- Job: the fixed half of a hinge that carries the cover of an indoor electrical box.
- Datum: the hinge pin's axis, upright.
- Pin: 5 mm diameter, 61.4 mm between its head and its clip's groove.
- Cover's knuckle: 34 mm long, 4.2 mm outside radius, at mid-length of the pin; it needs 0.6 mm at each end.
- Box wall: steel 1.5 mm, its outer face 5.2 mm from the axis, free for 50 mm behind it.
- Motion: the cover swings 195 degrees.
- Load: a cover of about 1.5 kg, and at worst 200 N along the pin, which one hinge may have to carry alone.
- Painted with the box after joining.
- 6,000 a year.

The leaf must hold a pin beside a flat wall, so one strip can be both bearing and foot. I laser-cut it from 2.5 mm DC01, which curls easily and spot-welds to the box.

The end is curled through 270 degrees to an inside radius of 2.7 mm. That gives a 5.4 mm eye for the 5 mm pin, with room for paint. Radius and thickness add up to the 5.2 mm between axis and wall, so the foot lies flat without a joggle.

The leaf is 61 mm long, to fill the pin between head and clip. A 35.2 mm notch takes the cover's knuckle and leaves two eyes of 12.9 mm; either can take the thrust along the pin. The notch runs 7 mm from the axis, 2.8 mm clear of the turning knuckle. Behind it, 23 mm of flat foot remains for the welds.

The part in FreeCAD (millimetres):

```python
"""Hinge leaf. About its pin, along z"""

import math

import FreeCAD as App
import Part
from FreeCAD import Vector

LEAF_T = 2.5
KNUCKLE_R = 2.7
KNUCKLE_W = 34
LEAF_W = 61
LEAF_L = 30
CURL = 270
FLOAT = 0.6


def polar(r, angle):
    a = math.radians(angle)
    return Vector(r * math.cos(a), r * math.sin(a), -LEAF_W / 2)


def arc(r, start, end):
    """An arc about the pin."""
    return Part.Arc(polar(r, start), polar(r, (start + end) / 2), polar(r, end)).toShape()


outer_r = KNUCKLE_R + LEAF_T
end = 180 + CURL
tip_inner = Vector(-KNUCKLE_R, LEAF_L, -LEAF_W / 2)
tip_outer = Vector(-outer_r, LEAF_L, -LEAF_W / 2)

profile = Part.Wire([
    arc(outer_r, 180, end),
    Part.makeLine(polar(outer_r, end), polar(KNUCKLE_R, end)),
    arc(KNUCKLE_R, end, 180),
    Part.makeLine(polar(KNUCKLE_R, 180), tip_inner),
    Part.makeLine(tip_inner, tip_outer),
    Part.makeLine(tip_outer, polar(outer_r, 180)),
])
leaf = Part.Face(profile).extrude(Vector(0, 0, LEAF_W))

gap = KNUCKLE_W + 2 * FLOAT
leaf = leaf.cut(Part.makeBox(14, 14, gap, Vector(-7, -7, -gap / 2)))

result = leaf.removeSplitter()
Part.show(result)
```
